Please draw the sheet piece that holds a 0.46 kg work lamp on a sloping hood and closes the housing behind it and on its left. The lamp's back face is 88 mm wide and 84 high; its middle is the datum. It has two M6 threads, 25 mm to each side of the datum. A separate piece brings the roof, with its underside 48 mm up, and the right wall, with its inner face 48 mm to the right. The roof is 112 mm long. At the lamp's back the hood is 52.5 mm below the datum and slopes down forward at 28°; the wall's foot may reach 78 mm forward. All joints are welded. The lamp shakes on rough ground. 600 pieces a year, two to a machine.

The lamp hangs on its two screws alone, so the back plate is the bracket and the left wall is what stiffens it. One bend joins the two, in 2 mm DC01, laser-cut and later powder-coated with the hood.

The back is 96 mm wide and about 99 mm high. Two 6.6 mm holes, 50 mm apart, let the M6 screws in from behind, where a spanner reaches them once the housing is welded.

The lower edge of the back is set by its outer face, which lies 2 mm further up the slope than the inner one. Cut to the inner face, it would stand on its outer corner and hold the wall off the hood.

The left wall's foot runs forward to 78 mm, and its front edge leans forward to meet the end of the roof. Its lower edge lies on the slope from the bend to the toe. If it started level with the back's, it would stand 1.9 mm off the hood just in front of the bend, and touch only at the toe. That is a wide gap to weld in 2 mm sheet, so the wall's corner at the bend reaches 2.2 mm lower than the back. The bend itself ends level with the back; the wedge under it, 4 mm long and at most 2.2 mm high, is filled by the weld. Its top stops at the roof's underside, so the two sheets form an open corner that takes a weld and can be ground flush.

CAD program (CadQuery, mm):

```python
"""Pod back. Back and left wall. x runs forward, y left and z up; the middle of the lamp's back lies at (210, 0, 968)."""

import math
import cadquery as cq

SHEET = 2
BROW = (25, 1013)
TIP = (305, 862)
POD_X = (210, 288, 322)
POD_TOP = 1016
POD_W = 96
SIDES = (-1, 1)


def slope(a, b):
    return math.degrees(math.atan2(b[1] - a[1], b[0] - a[0]))


def between(a, b, x):
    """The second value on the line from a to b where the first is x."""
    return a[1] + (b[1] - a[1]) * (x - a[0]) / (b[0] - a[0])


def pod_foot(x):
    return x, between(BROW, TIP, x) + SHEET / math.cos(math.radians(slope(BROW, TIP)))


LAMP_Z, LAMP_SCREWS = POD_TOP - 48, 50

toe, peak = POD_X[1:]
low = pod_foot(POD_X[0] - SHEET)[1]
heel = pod_foot(POD_X[0] + SHEET)  # the left wall's corner just in front of the bend, down on the slope

# The back and the bend, with an inner radius of one sheet
inner, outer = POD_X[0], POD_X[0] - SHEET
bend_x, bend_y = POD_X[0] + SHEET, POD_W / 2 - SHEET
diagonal = math.sqrt(0.5)
back = (
    cq.Workplane("XY", origin=(0, 0, low))
    .moveTo(outer, -POD_W / 2)
    .lineTo(outer, bend_y)
    .threePointArc(
        (bend_x - 2 * SHEET * diagonal, bend_y + 2 * SHEET * diagonal),
        (bend_x, bend_y + 2 * SHEET),
    )
    .lineTo(bend_x, bend_y + SHEET)
    .threePointArc(
        (bend_x - SHEET * diagonal, bend_y + SHEET * diagonal),
        (inner, bend_y),
    )
    .lineTo(inner, -POD_W / 2)
    .close()
    .extrude(POD_TOP - low)
)

# The left wall
wall = (
    cq.Workplane("XZ", origin=(0, POD_W / 2 + SHEET, 0))
    .polyline([(bend_x, POD_TOP), (peak, POD_TOP), pod_foot(toe), heel])
    .close()
    .extrude(SHEET)
)

# The lamp's screw holes
holes = (
    cq.Workplane("YZ", origin=(outer, 0, LAMP_Z))
    .pushPoints([(s * LAMP_SCREWS / 2, 0) for s in SIDES])
    .circle(6.6 / 2)
    .extrude(SHEET)
)

result = back.union(wall).cut(holes)
```
